- Carries the pilot ball of a relief valve and passes the setting spring's force to it.
- Datum: the ball's centre with the valve shut. Heights run up.
- Ball: 7 mm, hardened, held in this piece. It seals on a 3.4 edge at −3.06.
- Stop sleeve round it: 11.5 bore, with a drain hole whose lower edge is at +2.19.
- Spring: 11 outside, 7 inside, lower end at +3.2; 21 to 215 N shut, up to 257 N open.
- Motion: lifts 1.4 and must stay free when the spring pushes askew. The drain must stay clear.
- Flow: up to 2.4 L/min from below to the drain, throttled enough to damp the motion in oil of 15 to 400 cSt.
- One per valve, 10,000 valves a year.

The bought ball does the sealing, so its carrier needs no hardening: 11SMnPb30 turned from round bar, with rim and ball pocket cut in one chucking.

A long guide could wedge under a crooked spring. I use a rim only 1.6 wide, centred on the ball, so the piece can tilt about the ball's centre. At 11.4 it has 0.05 of room each side. Its top is at +0.8, or +2.2 at full lift, level with the drain hole's lower edge.

Two flats, 10.8 across, pass the oil and damp the lift. Above the rim the diameter drops to 10, so the flats cut nothing else.

The ball is pressed into a 6.97 pocket and rests on the drill's cone, which takes the spring force. A 6.7 spigot, 3 long with a chamfered end, centres the spring.

The part in CadQuery (millimetres):

```python
"""Pilot poppet. Heights run up from the rim's lower face, 0.8 below the ball's centre."""

from math import cos, radians, tan
import cadquery as cq

FINE_EDGE = 0.15
POINT = 118  # twist drills
BALL_D, BALL_HOLE_D, BALL_SUNK = 7, 6.97, 0.8  # ball pressed into a reamed pocket
PILOT_D, PILOT_L = 10, 4
RIM_D, RIM_L = 11.4, 2 * BALL_SUNK  # a narrow rim round the ball's centre: it tilts with the spring and cannot wedge
RIM_AF = 10.8  # pilot oil passes two flats on the rim, which damp the stage in hot and cold oil alike
SPIGOT_D, SPIGOT_L, SPIGOT_LEAD = 6.7, 3, 0.8  # guides the spring's lower end
BALL_HOLE_TIP = BALL_SUNK + BALL_D / 2 / cos(radians(90 - POINT / 2))


def rise(d0, d1, angle=45):
    """Height of a cone between two diameters, its angle taken from the flat."""
    return abs(d1 - d0) / 2 * tan(radians(angle))


def point(d):
    """Height of a twist drill's point."""
    return rise(0, d, 90 - POINT / 2)


PILOT_LOWER = [(RIM_D - 2 * FINE_EDGE, 0), (RIM_D, FINE_EDGE), (RIM_D, RIM_L - FINE_EDGE), (RIM_D - 2 * FINE_EDGE, RIM_L)]
PILOT_UPPER = [(PILOT_D, RIM_L), (PILOT_D, PILOT_L), (SPIGOT_D, PILOT_L),
               (SPIGOT_D, PILOT_L + SPIGOT_L - SPIGOT_LEAD), (SPIGOT_D - 2 * SPIGOT_LEAD, PILOT_L + SPIGOT_L)]


def half(outline):
    """An outline's half section, closed on the axis."""
    corners = [(0, outline[0][1]), *((d / 2, z) for d, z in outline), (0, outline[-1][1])]
    return cq.Workplane("XZ").polyline(list(dict.fromkeys(corners))).close()


ball_hole = half(
    [(BALL_HOLE_D, 0), (BALL_HOLE_D, BALL_HOLE_TIP - point(BALL_HOLE_D)), (0, BALL_HOLE_TIP)]
).revolve(360, (0, 0, 0), (0, 1, 0))

flats = cq.Workplane("XY").box(2 * RIM_D, RIM_AF, PILOT_L + SPIGOT_L, centered=(True, True, False))

poppet = (
    half(PILOT_LOWER + PILOT_UPPER)
    .revolve(360, (0, 0, 0), (0, 1, 0))
    .cut(ball_hole)
    .intersect(flats)
)

result = poppet
```
